This compound gear takes the first reduction from a servo's motor and passes it on. It spins free at 2,900 rpm on a fixed 1.5 mm steel pin. Datum: pin axis, z 0 at the boss it rests on.

- Input: brass pinion at 9.0 mm, 10 teeth, module 0.3, 20°, shift +0.35, tip radius 1.92 mm, root radius 1.17 mm, z −0.3 to 2.0 mm. Ratio 5:1.
- Output: acetal wheel at 9.0 mm on the same side, 49 teeth, module 0.3, 20°, shift −0.3, tip radius 7.61 mm, root radius 6.83 mm, z 1.5 to 3.1 mm. Ratio 49:11.
- Another gear on the pin rests on its top at z 3.2 mm.
- Housing walls stand at radius 7.9 mm.

The torque is 16 mN·m at most. It runs greased, in air of any humidity. Yearly need: 50,000.

The ratios fix 50 teeth on the wheel and 11 on the small pinion. Both are moulded in one piece in PA12, which runs well on brass and is a different plastic from the acetal wheel it drives.

Nylon swells in damp air, and the first mesh has 0.12 mm of root clearance. That is too little for the commoner PA6: in saturated air it grows by 2% or more, at least 0.15 mm on the 7.71 mm tip radius, and the wheel's tips run 0.03 mm or more into the brass pinion's roots and jam. PA12 grows by less than 0.5%, or 0.04 mm, which leaves 0.08 mm. Dry PA6 is stronger, but in saturated air it softens to below PA12, so the teeth are no worse off in their worst case.

The wheel is 1.1 mm thick, which keeps it 0.4 mm below the acetal wheel that overlaps it. The pinion fills the remaining 2.1 mm up to the next gear. The bore is 1.55 mm, 0.05 mm of running play, with a lead-in at the bottom.

Three gates, evenly spaced, fill the wheel alike all round, so that it stays circular. They break off in wells 0.25 mm deep, so that no stub stands proud of the underside.

The model, in CadQuery:

```python
"""First gear, moulded in PA12: PA6 swells into the brass pinion's roots."""

from math import acos, cos, pi, radians, sin, tan
import cadquery as cq


class Stage:
    def __init__(self, module, pinion, wheel, angle, shift, addendum, clearance, pinion_backlash, wheel_backlash):
        self.module = module
        self.pinion = pinion
        self.wheel = wheel
        self.angle = angle
        self.shift = shift
        self.addendum = addendum
        self.clearance = clearance
        self.pinion_backlash = pinion_backlash
        self.wheel_backlash = wheel_backlash


STAGE_1 = Stage(0.3, 10, 50, 20, 0.35, 1.05, 0.4, -0.05, 0.35)  # motor to gear 1
STAGE_2 = Stage(0.3, 11, 49, 20, 0.3, 1.15, 0.3, -0.1, 0.25)  # gear 1 to gear 2
LEAD_IN = 0.3
GEAR_1_PLAY = 0.05
MID_PIN_D = 1.5
GEAR_1_FACE = 1.1
GEAR_1_H = 3.2
GATES = 3
GEAR_1_GATE_R = 3.5
GATE_WELL_D = 1.6
GATE_WELL_H = 0.25


def polar(radius, angle):
    return radius * cos(angle), radius * sin(angle)


def teeth(stage, count, shift, backlash, turn):
    """Involute spur teeth; each gap ends in one full radius, tangent to both flanks. A tooth points along +x before the outline is turned by so many pitches."""
    alpha, pitch, gap = radians(stage.angle), stage.module * count / 2, pi / count
    base, tip = pitch * cos(alpha), pitch + stage.module * (stage.addendum + shift)
    root = pitch - stage.module * (stage.addendum + stage.clearance - shift)

    def lean(radius):
        return acos(min(base / radius, 1))

    def half(radius):
        return (pi / 2 + 2 * shift * tan(alpha) - backlash) / count + tan(alpha) - alpha - tan(lean(radius)) + lean(radius)

    def floor(radius):
        """How deep a root radius reaches that leaves the flanks here."""
        opening = gap - half(radius)
        return radius * (cos(lean(radius)) - sin(opening)) / cos(opening + lean(radius))

    form, high = root, tip
    while high - form > 1e-7:
        middle = (form + high) / 2
        form, high = (middle, high) if floor(middle) < root else (form, middle)
    radii = [form + (tip - form) * k / 6 for k in range(7)]
    outline = cq.Workplane("XY").moveTo(*polar(form, 2 * gap * turn - half(form)))
    for k in range(count):
        mid = 2 * gap * (k + turn)
        outline = (
            outline
            .spline(
                [polar(r, mid - half(r)) for r in radii[1:]],
                tangents=[polar(1, mid - half(r) + lean(r)) for r in (form, tip)],
                includeCurrent=True,
            )
            .threePointArc(polar(tip, mid), polar(tip, mid + half(tip)))
            .spline(
                [polar(r, mid + half(r)) for r in radii[-2::-1]],
                tangents=[polar(-1, mid + half(r) - lean(r)) for r in (tip, form)],
                includeCurrent=True,
            )
            .threePointArc(polar(root, mid + gap), polar(form, mid + 2 * gap - half(form)))
        )
    return outline.close()


def pinion_teeth(stage, turn=0.0):
    return teeth(stage, stage.pinion, stage.shift, stage.pinion_backlash, turn)


def wheel_teeth(stage, turn=0.0):
    return teeth(stage, stage.wheel, -stage.shift, stage.wheel_backlash, turn)


def pin_bore(diameter, height):
    """A gear's running bore, with a lead-in at its lower end."""
    return (
        cq.Workplane("XZ")
        .polyline([
            (0, 0),
            (diameter / 2 + 0.2, 0),
            (diameter / 2, LEAD_IN),
            (diameter / 2, height),
            (0, height),
        ])
        .close()
        .revolve(360, (0, 0), (0, 1))
    )


def gate_wells(radius):
    """Shallow wells in a wheel's underside, in which the stubs of its gates lie."""
    well = cq.Solid.makeCone(GATE_WELL_D / 2, GATE_WELL_D / 2 - 0.1, GATE_WELL_H)
    return cq.Workplane("XY").polarArray(radius, 0, 360, GATES).eachpoint(lambda loc: well.moved(loc))


result = (
    wheel_teeth(STAGE_1, 0.5)
    .extrude(GEAR_1_FACE)
    .union(pinion_teeth(STAGE_2).extrude(GEAR_1_H - GEAR_1_FACE).translate((0, 0, GEAR_1_FACE)))
    .cut(pin_bore(MID_PIN_D + GEAR_1_PLAY, GEAR_1_H))
    .cut(gate_wells(GEAR_1_GATE_R))
)
```
